Design the piece that hangs a 3.7 kg laser scanner between two stub shafts, so that it tilts 45 degrees each way. From the tilt axis, the scanner's body is 140 mm wide, reaches 12 mm above the axis, and has two M5 threads in each side, 37 mm below and 40 mm apart. Its cable plug, 16 mm thick, stands up to 25 mm above the axis, 35 mm left of the middle. Each stub shaft has a 42 mm flange with four M4 holes on a 30 mm circle and a 12 mm spigot; the arms that carry the shafts, in self-aligning ball bearings, are 220 mm apart. One shaft drives with up to 3.5 N m, while the other may stand against a stop. Five a year, indoors.

The two shafts must be in line, though a bent part never is exactly. So I bend a U from 5 mm stainless 304 and only then ream both 12 mm pilots in one jig. That centres the shafts; a cheek bent one degree off still tilts its flange and shaft by as much, which the self-aligning bearings allow.

Inside it is 141 mm wide, 1 mm more than the scanner; shims on both sides take up the bends' tolerance. The cheeks are 64 mm wide and reach 48 mm below the axis, past the scanner's screws. The 5 mm sheet gives the M4 screws of the flanges seven turns of thread.

The bridge's underside lies 31 mm above the axis, 6 mm over the plug, and a 36 × 22 mm slot lets the cable out upward. If the scanner stands against its stop, the full 3.5 N m twists the bridge. Beside the slot two strips of 21 × 5 mm remain, for which the torsion factor is 0.28: 3500 / (0.28 × 42 × 25) = 12 MPa.

The part in OpenSCAD (millimetres):

```openscad
// Scanner cradle.

$fn = 96;
eps = 0.01;

CLEAR_M5 = 5.5;
SCANNER_W = 140;
SCANNER_SIDE_HOLES = 40;
SCANNER_SIDE_Z = 66;
SWIVEL_DROP = 103;
CRADLE_T = 5;
CRADLE_W = 64;
CRADLE_TOP = 36;
CRADLE_BOTTOM = -48;
CRADLE_SHIM = 0.5;  // the shims take up the bends' tolerance
STUB_CIRCLE = 30;
STUB_HOLE = 4;
STUB_PILOT = 12;
STUB_X = SCANNER_W / 2 + CRADLE_SHIM + CRADLE_T;
SIDES = [-1, 1];

// An upright outline with its two top corners rounded.
module arch(half_width, bottom, top, r) {
    hull() {
        for (side = SIDES)
            translate([side * (half_width - r), top - r]) circle(r);
        translate([-half_width, bottom]) square([2 * half_width, top - r - bottom]);
    }
}

// Sheet bent square at both top corners and drawn along y.
module fold(t) {
    rotate([90, 0, 0])
        linear_extrude(CRADLE_W, center = true)
            difference() {
                arch(STUB_X, CRADLE_BOTTOM, CRADLE_TOP, 2 * t);
                arch(STUB_X - t, CRADLE_BOTTOM - eps, CRADLE_TOP - t, t);
            }
}

// A hole along x through both cheeks.
module cross_hole(d, y = 0, z = 0) {
    translate([0, y, z])
        rotate([0, 90, 0])
            cylinder(d = d, h = 2 * STUB_X + 2 * eps, center = true);
}

module slot(length, width, height) {
    linear_extrude(height)
        hull()
            for (side = SIDES)
                translate([side * (length - width) / 2, 0]) circle(d = width);
}

difference() {
    fold(CRADLE_T);
    for (turn = [45 : 90 : 315])
        cross_hole(STUB_HOLE, STUB_CIRCLE / 2 * cos(turn), STUB_CIRCLE / 2 * sin(turn));
    cross_hole(STUB_PILOT);  // reamed in line after bending
    for (side = SIDES)
        cross_hole(CLEAR_M5, side * SCANNER_SIDE_HOLES / 2, SCANNER_SIDE_Z - SWIVEL_DROP);
    translate([-35, 0, CRADLE_TOP - CRADLE_T - eps])
        slot(36, 22, CRADLE_T + 2 * eps);  // for the scanner's cable
}
```
